We need a cover strip for the top of a floor-cleaning robot, 100,000 a year. It lies in a flat recess 0.3 mm deep in the front panel. With x forward from the robot's centre, the recess runs from x 85 to x 117.7 and ends at radius 132.6, where a bevel starts. A round collar of radius 24.2, centred at x 85, y 0, stands up through it, flush with the panel's top.

At x 110.5, y 18 the panel has an 11 mm hole. An infrared receiver looks up through it, with its lens 0.6 mm below the recess floor's level. The strip must hide the hole and let the remote's signal through. A fingertip may press there with 5 N. The surface is wiped with a damp cloth.

The strip has to hide a hole and still pass infrared, so I use a black polycarbonate film that transmits it. No opening is needed over the receiver, and dust stays out.

At 0.3 mm the film is as thick as its recess is deep, so a 0.05 mm layer of adhesive under it leaves it 0.05 mm proud. A cloth wipes over so low an edge. Over the 11 mm hole, 5 N at the middle sinks it by F a² / (16 π D) = 5 x 30 / (50 x 6) = 0.5 mm, just short of the lens.

The outline is flat, so a steel-rule die cuts it from sheet, and adhesive holds it. I leave 0.1 mm at the rear edge, 0.2 mm at the front and 0.2 mm round the collar, so that it drops in without buckling. The ends follow the bevel's inner edge at radius 132.6.

The part in CadQuery (millimetres):

```python
"""Inlay."""

import cadquery as cq

RADIUS = 150
LID_R = 135
BEVEL_W = 2.4
SEAM_X = 85
INLAY_END = 117.7
INLAY_T = 0.3
COLLAR_R = 24.2


def span(x0, x1, y0, y1, height):
    """A rectangular block between its edges."""
    return (
        cq.Workplane("XY")
        .center((x0 + x1) / 2, (y0 + y1) / 2)
        .rect(abs(x1 - x0), abs(y1 - y0))
        .extrude(height)
    )


collar = cq.Workplane("XY").center(SEAM_X, 0).circle(COLLAR_R + 0.2).extrude(INLAY_T)

inlay = (
    cq.Workplane("XY")
    .circle(LID_R - BEVEL_W)
    .extrude(INLAY_T)
    .intersect(span(SEAM_X + 0.1, INLAY_END - 0.2, -RADIUS, RADIUS, INLAY_T))
    .cut(collar)
)

result = inlay
```
